- Keeps two ejector cartridges in a vacuum generator and stops them turning. Datum: the point midway between their axes, on the generator's front face.
- Cartridges at y ±12, z 0. Each has a 13.94 mm shoulder just below the face and a 12 mm threaded tail, with a flat 5 mm below its axis.
- The flats must hold each cartridge's suction opening within about 5 degrees.
- M4 threads in the face at y 0, z ±9, for button-head screws.
- Air at 8 bar pushes each cartridge outward with 40 N.
- Silencers, 19 mm across, start 13.5 mm in front of the face.
- Room: y ±24; z from -19 to 17.
- It comes off whenever the cartridges are cleaned.
- 200 a year.

A flat plate does both jobs, so I laser-cut it from 2 mm stainless 304 and tumble it to take off the edges. It needs no bend and no tool, and it stands up to being taken off repeatedly.

Each tail passes through a 12.5 mm hole, which leaves a 0.7 mm ring of plate over the shoulder. The hole has a flat 5.25 mm from its centre. With the plate central, the tail's flat can turn about 4.6 degrees in it before a corner touches. But the 4.5 mm screw holes let the plate drop 0.25 mm on its M4 screws, and then the tail can turn 10 degrees, twice the limit. So the plate must be pushed up against both flats while its screws are tightened, after every cleaning too; the same 0.25 mm of play lets it reach them.

Both screws sit on the middle line, so each cartridge pushes on a 12 mm arm. That gives 40 x 12 = 480 N mm. Less the two screw holes, 19 mm of the plate's height remains on that line, or 12.7 mm³, and the stress is 38 MPa against a yield of about 215.

At 44 x 28 mm it stays clear of everything round it.

The part in CadQuery (millimetres):

```python
"""Cartridge retainer, drawn lying flat.

x is the brief's y, y is the brief's z, and the face at z = 0 lies against the generator.
"""

import math

import cadquery as cq

M12_FINE = (12, 1, 11)
M4_CLEAR = 4.5
EJECTOR_Y = 12
RETAINER_SCREW_Z = 9
DIFFUSER_FLAT = 5
KEEPER_W = 44
KEEPER_H = 28
KEEPER_T = 2
KEEPER_R = 4
KEEPER_HOLE = 12.5
SIDES = (-1, 1)


def keeper_hole():
    radius = KEEPER_HOLE / 2
    flat = DIFFUSER_FLAT + (KEEPER_HOLE - M12_FINE[0]) / 2
    half_chord = math.sqrt(radius**2 - flat**2)
    return (
        cq.Workplane("XY")
        .moveTo(-half_chord, -flat)
        .threePointArc((0, radius), (half_chord, -flat))
        .close()
        .extrude(KEEPER_T)
    )


keeper = (
    cq.Workplane("XY")
    .box(KEEPER_W, KEEPER_H, KEEPER_T, centered=(True, True, False))
    .edges("|Z")
    .fillet(KEEPER_R)
    .faces(">Z")
    .workplane(origin=(0, 0, 0))
    .pushPoints([(0, s * RETAINER_SCREW_Z) for s in SIDES])
    .hole(M4_CLEAR)
)

hole = keeper_hole()
for s in SIDES:
    keeper = keeper.cut(hole.translate((s * EJECTOR_Y, 0, 0)))

result = keeper
```
